Please design the pod section between nose and wing of our survey drone; 60 a year. Datum: front seam x 0, centre plane y 0, ground z 0.

The rear seam is at x 213. The outer skin passes through these stations (x: half width, belly, crown): -67: 71, 16, 160; 23: 78, 11, 172; 123: 79, 10, 178; 223: 77, 10, 179. Two 3 mm pins, 16 long, cross each seam: y ±71.6, z 73.6 in front; y ±71.8, z 77.1 behind.

The hatch's rim follows the line x, z: -144, 99; 88, 119; 178, 192, its corners rounded to a radius of 110. Magnets 8 x 2 hold it at x 41, y ±66.

Battery floor and payload tray rest at z 36, y ±42.5; the tray's M3 screws are at x 99, y ±40. A 40 mm lens looks down at x 170. Rubber feet, 16 mm wide, sit at x 66, y ±30, z 8. Battery and payload press down with 92 N in a gust.

The section is mostly a fairing with a few hard points, so I print it in PLA with a 1.2 mm wall and put material only where something is fixed.

It stands on its front seam, and every opening has to close upward, which is aft. The hatch opening therefore narrows at 45° toward its rear end, and the round lens window ends in a 45° gable. The window is 50 mm wide, which leaves 5 mm round the lens. The feet's seats grow out of the belly at 45° for the same reason.

Two rails, 2.4 mm thick, carry floor and tray at z 36. They swell to 10 mm round the tray's screws, where a 4 mm bore takes a heat-set insert. A rim 3.6 mm deep under the hatch stiffens the cut edge and holds the magnets in pockets 2 mm deep.

The seam pins get 3.3 mm bores in local bosses, so they line up the sections while the glue sets.

The model, in CadQuery:

```python
"""Pod front. Here x runs aft from the wing's leading edge, so the front seam lies at x = -216; y and z are the brief's."""

import math
import cadquery as cq

SIDES = (-1, 1)  # left, right
EDGE = 1.1  # trailing edges
SLIP = 0.3
M3_INSERT = 4
M3_INSERT_L = 5
WING_Z = 140  # chord line
ROOT_CHORD, TAPER = 271, 0.076
WING_FOIL = (0.12, 0.035)  # thickness and camber
ROOT_Y = 86
POD = [(-447, 10, 60, 80, 2, 2), (-439, 24, 49, 94, 2.1, 2.2), (-408, 42, 37, 118, 2.2, 2.5), (-353, 59, 25, 142, 2.3, 2.7), (-283, 71, 16, 160, 2.3, 2.7), (-193, 78, 11, 172, 2.3, 2.7),
       (-93, 79, 10, 178, 2.4, 2.7), (7, 77, 10, 179, 2.7, 2.7), (107, 71, 14, 175, 2.7, 2.7), (187, 58, 39, 164, 2.6, 2.6), (247, 44, 71, 154, 2.3, 2.3), (293, 26, 97, 149, 2, 2)]
POD_WALL, POD_WAIST, ROOT_BLEND = 1.2, 0.48, 6
SEAMS = (-216, -3)
PIN_D, PIN_L, PIN_DROP, PIN_INSET = 3, 16, 14, 4.5  # seam pins
HATCH_LINE, HATCH_R = [(-425, 131), (-360, 99), (-128, 119), (-38, 192)], 110
DECK = 3.6  # rims of pod and hatch
HATCH_OPENING = [(-380, 4), (-340, 44), (-290, 52), (-150, 59), (-124, 55), (-73, 4)]
MAGNETS = [(-175, 66)]
MAGNET_D = 8
MAGNET_T = 2
RAIL_Y = 42.5
RAIL_T = 2.4
FLOOR_Z = 36
PAD_X, PAD_Y, PAD_D, PAD_H = -150, 30, 16, 8
TRAY_SCREW_Y = 40
PAYLOAD_SCREW_X = -117
PAYLOAD_X = -46
BELLY_WINDOW = 50


def chord_at(y):
    return ROOT_CHORD - TAPER * y


def heights(chord, x, foil):
    """Lower and upper surface of a NACA four-digit section, x behind its leading edge."""
    u, (thick, camber) = x / chord, foil
    half = 5 * thick * chord * (0.2969 * u ** 0.5 - 0.126 * u - 0.3516 * u ** 2 + 0.2843 * u ** 3 - 0.1036 * u ** 4) + EDGE / 2 * u
    mean = camber * chord * (1 - ((u - 0.4) / (0.4 if u < 0.4 else 0.6)) ** 2)
    return mean - half, mean + half


def section(y, chord, foil, z=0):
    """A wing section across y."""
    xs = [chord * (k / 9) ** 2 for k in range(10)]
    lower, upper = ([cq.Vector(x, y, z + heights(chord, x, foil)[k]) for x in xs] for k in (0, 1))
    points = upper[::-1] + lower[1:]
    skin = cq.Edge.makeSpline(points, parameters=list(range(len(points))))
    return cq.Wire.assembleEdges([skin, cq.Edge.makeLine(lower[-1], upper[-1])])


def even(rows, count):
    """Rows at even steps, on curves that pass through the given ones and never overshoot them."""
    steps = [math.hypot(b[0] - a[0], max(abs(v - u) for u, v in zip(a[1:4], b[1:4]))) for a, b in zip(rows, rows[1:])]
    rates = [[(v - u) / h for u, v in zip(a, b)] for a, b, h in zip(rows, rows[1:], steps)]
    slopes = [rates[0], *([2 * p * q / (p + q) if p * q > 0 else 0 for p, q in zip(a, b)] for a, b in zip(rates, rates[1:])), rates[-1]]
    out = []
    for i in range(count):
        s, k = i * sum(steps) / (count - 1), 0
        while k < len(steps) - 1 and s > steps[k]:
            s, k = s - steps[k], k + 1
        t, h = s / steps[k], steps[k]
        out.append([(1 + 2 * t) * (1 - t) ** 2 * a + t * (1 - t) ** 2 * h * p + t * t * (3 - 2 * t) * b + t * t * (t - 1) * h * q for a, b, p, q in zip(rows[k], rows[k + 1], slopes[k], slopes[k + 1])])
    return out


def pod_rows(wall=0):
    """The pod's rows; with wall, those of its room."""
    rows = even(POD, 40)
    if not wall:
        return rows
    slope = lambda a, b, i: (b[i] - a[i]) / (b[0] - a[0])
    return [(r[0], *(r[i] + way * wall * math.hypot(1, slope(a, b, i)) for i, way in ((1, -1), (2, 1), (3, -1))), *r[4:]) for a, r, b in zip(rows, rows[1:], [*rows[2:], rows[-1]])]


def pod_section(x, half, belly, crown, above, below):
    """Two superellipses that meet at the waist."""
    waist, edges = belly + (crown - belly) * POD_WAIST, []
    for high, power in ((crown - waist, above), (belly - waist, below)):
        turns = [k * math.pi / 400 for k in range(401)]
        fine = [cq.Vector(x, half * math.copysign(abs(math.cos(t)) ** (2 / power), math.cos(t)), waist + high * round(math.sin(t), 9) ** (2 / power)) for t in turns]
        run = [0]
        for a, b in zip(fine, fine[1:]):
            run.append(run[-1] + (b - a).Length)
        points = [fine[0]]
        for k in range(1, 12):
            s = run[-1] * k / 12
            i = sum(r <= s for r in run) - 1
            points.append(fine[i] + (fine[i + 1] - fine[i]) * ((s - run[i]) / (run[i + 1] - run[i])))
        points.append(fine[-1])
        ways = [cq.Vector(0, 0, way * high).normalized() * (run[-1] / 12) for way in (1, -1)]
        edges.append(cq.Edge.makeSpline(points, tangents=ways, parameters=list(range(13)), scale=False))
    return cq.Wire.assembleEdges(edges)


def pod_body(wall=0):
    return cq.Workplane(obj=cq.Solid.makeLoft([pod_section(*row) for row in pod_rows(wall)]))


def seam_pin(x):
    """y and z of the right-hand pin at a seam."""
    rows = pod_rows()
    k = sum(r[0] <= x for r in rows)
    _, half, belly, crown, _, _ = (a + (b - a) * (x - rows[k - 1][0]) / (rows[k][0] - rows[k - 1][0]) for a, b in zip(rows[k - 1], rows[k]))
    return half - PIN_INSET - 1, belly + (crown - belly) * POD_WAIST - PIN_DROP


def on_deck(x, y=0):
    """The plane of the hatch's rim at x, its normal pointing out of the pod."""
    (x0, z0), (x1, z1) = next(pair for pair in zip(HATCH_LINE, HATCH_LINE[1:]) if x < pair[1][0])
    return cq.Plane(origin=(x, y, z0 + (z1 - z0) * (x - x0) / (x1 - x0)), xDir=(x1 - x0, 0, z1 - z0), normal=(z0 - z1, 0, x1 - x0))


def both_sides(points):
    return [*points, *((x, -y) for x, y in points[::-1])]


def above_deck(lift=0):
    return (
        cq.Workplane("XZ")
        .polyline([*((x, z + lift) for x, z in HATCH_LINE), (HATCH_LINE[-1][0], 220), (HATCH_LINE[0][0], 220)])
        .close()
        .extrude(100, both=True)
        .edges("|Y")
        .sort(lambda edge: edge.Center().z)[:2]
        .fillet(HATCH_R)
    )


def pod_room():
    room = pod_body(POD_WALL).cut(above_deck(-DECK))
    for side in SIDES:
        room = room.cut(cq.Workplane("XY").box(600, RAIL_T, FLOOR_Z, centered=(True, True, False)).translate((-90, side * RAIL_Y, 0)))
        # the rails swell round the trays' screws
        x, inner, outer = PAYLOAD_SCREW_X, TRAY_SCREW_Y - 5, TRAY_SCREW_Y + 5
        swell = [(x - 12.5, RAIL_Y), (x - 5, inner), (x + 5, inner), (x + 12.5, RAIL_Y), (x + 10, outer), (x - 10, outer)]
        room = room.cut(cq.Workplane("XY").polyline([(u, side * v) for u, v in swell]).close().extrude(FLOOR_Z))
        for x in SEAMS:  # bosses for the seam pins
            y, z = seam_pin(x)
            boss = [(x - 11, y - 3.5), (x + 11, y - 3.5), (x + 31, y + 16.5), (x - 31, y + 16.5)]
            room = room.cut(cq.Workplane("XY", origin=(0, 0, z)).polyline([(u, side * v) for u, v in boss]).close().extrude(4, both=True))
    return room


front = pod_body()
for side in SIDES:  # wing stubs, blended into the pod
    stub = cq.Solid.makeLoft([section(side * y, chord_at(y), WING_FOIL, WING_Z) for y in (20, ROOT_Y)], True)
    front = front.union(cq.Workplane(obj=stub))
    front = (
        front.edges()
        .filter(lambda edge: edge.Length() > ROOT_CHORD and 0 < side * edge.Center().y < ROOT_Y - 1 and abs(edge.Center().z - WING_Z) < 20)
        .fillet(ROOT_BLEND)
    )
for side in SIDES:  # seats for the landing pads
    front = front.union(
        cq.Workplane("XZ", origin=(0, side * PAD_Y, 0))
        .polyline([(PAD_X - 9, PAD_H), (PAD_X + 9, PAD_H), (PAD_X + 24, PAD_H + 60), (PAD_X - 69, PAD_H + 60)])
        .close()
        .extrude(PAD_D / 2 + 1, both=True)
    )

start, end = SEAMS
front = front.intersect(cq.Workplane("XY").box(end - start, 400, 400).translate(((start + end) / 2, 0, WING_Z)))
front = front.cut(pod_room()).cut(above_deck())
front = front.cut(cq.Workplane("XY", origin=(0, 0, HATCH_LINE[1][1] - 5)).polyline(both_sides(HATCH_OPENING)).close().extrude(75))

for x in SEAMS:
    y, z = seam_pin(x)
    front = front.cut(
        cq.Workplane("YZ", origin=(x, 0, 0))
        .pushPoints([(side * y, z) for side in SIDES])
        .circle((PIN_D + SLIP) / 2)
        .extrude((PIN_L + 2) / 2, both=True)
    )
for x, y in MAGNETS:
    for side in SIDES:
        front = front.cut(cq.Workplane(on_deck(x, side * y)).circle((MAGNET_D + SLIP) / 2).extrude(MAGNET_T, both=True))

front = front.cut(
    cq.Workplane("XY", origin=(0, 0, FLOOR_Z))
    .pushPoints([(PAYLOAD_SCREW_X, side * TRAY_SCREW_Y) for side in SIDES])
    .circle(M3_INSERT / 2)
    .extrude(-(M3_INSERT_L + 1.5))
)

# window for the payload; its rear end is gabled for the printer
corner = BELLY_WINDOW / math.sqrt(8)
front = front.cut(
    cq.Workplane("XY", origin=(PAYLOAD_X, 0, 0))
    .moveTo(corner, corner)
    .threePointArc((-BELLY_WINDOW / 2, 0), (corner, -corner))
    .lineTo(2 * corner - 4, -4)
    .lineTo(2 * corner - 4, 4)
    .close()
    .extrude(FLOOR_Z)
)

result = front
```
